Keep a sliding stop block from tipping up and turning in its slot.
- The block is 16 mm long and moves up to 9.2 mm either way from the middle. Along its outer side runs a ledge 2 mm wide and 2.3 mm thick, with a 0.5 mm radius where it meets the upright flank.
- This part lies on a flat seat in the aluminium housing, 2.35 mm above the slot's floor, reaches over the ledge, and guides the flank with 0.05 mm of play.
- Each blow on the block lifts one end of the ledge with about 700 N.
- Room over the seat: 2.9 mm high, with a turning plate above; 22.4 mm along the slot; 9.65 mm outwards from the flank, with 3.2 mm radii in the two back corners.
- It must not be possible to fit it back to front. It is greased, and comes off when the block is changed.
- Yearly need: 1,500.

A small plate, 22 x 9.4 x 2.5 mm, does both jobs: its underside holds the ledge and its long edge guides the flank. I mill both in one set-up from C45, since the blows would soon mark aluminium, and blacken it.

Two countersunk M3 screws, 13 mm apart on the centre line, keep the heads below the top face and clear of the turning plate. The lift acts 8.4 mm from the back edge and the screws 4.7 mm, so they see 700 x 8.4 / 4.7 = 1.25 kN. Tightened to 1.2 N m, each clamps with about 2 kN, so the one nearer the lift can hold it. The far one can't do so alone: with the lift 8 mm off the middle, the plate would tip about its other end and pull on that screw with 700 x 19 / 4.5 = 3.0 kN. Both must be in and tight.

The back corners have 3 mm radii and the front ones 1 mm, which lets the plate into its seat one way only. A 0.6 mm chamfer along the lower guiding edge clears the radius at the ledge's root.

The model, in build123d:

```python
"""Gib. z = 0 lies on its seat; the edge towards +y guides the block."""

from build123d import *

SCREW_HEAD = 6.72
SCREW_CLEAR = 3.4
SCREW_SUNK = 0.1
GIB_L, GIB_W, GIB_T, GIB_PITCH = 22, 9.4, 2.5, 13
GIB_BACK_R, GIB_FRONT_R, GIB_CHAMFER = 3, 1, 0.6  # it fits its seat one way only; the chamfer clears the ledge's root

with BuildPart() as gib:
    with BuildSketch() as outline:
        Rectangle(GIB_L, GIB_W)
        fillet(outline.vertices().group_by(Axis.Y)[0], GIB_BACK_R)
        fillet(outline.vertices().group_by(Axis.Y)[-1], GIB_FRONT_R)
    extrude(amount=GIB_T)
    with BuildSketch(Plane.YZ):
        Polygon((GIB_W / 2 - GIB_CHAMFER, 0), (GIB_W / 2, 0), (GIB_W / 2, GIB_CHAMFER), align=None)
    extrude(amount=GIB_L, both=True, mode=Mode.SUBTRACT)
    with Locations((0, 0, GIB_T)), GridLocations(GIB_PITCH, 0, 2, 1):
        CounterSinkHole(SCREW_CLEAR / 2, SCREW_HEAD / 2 + SCREW_SUNK, GIB_T, 90)

result = gib.part
```
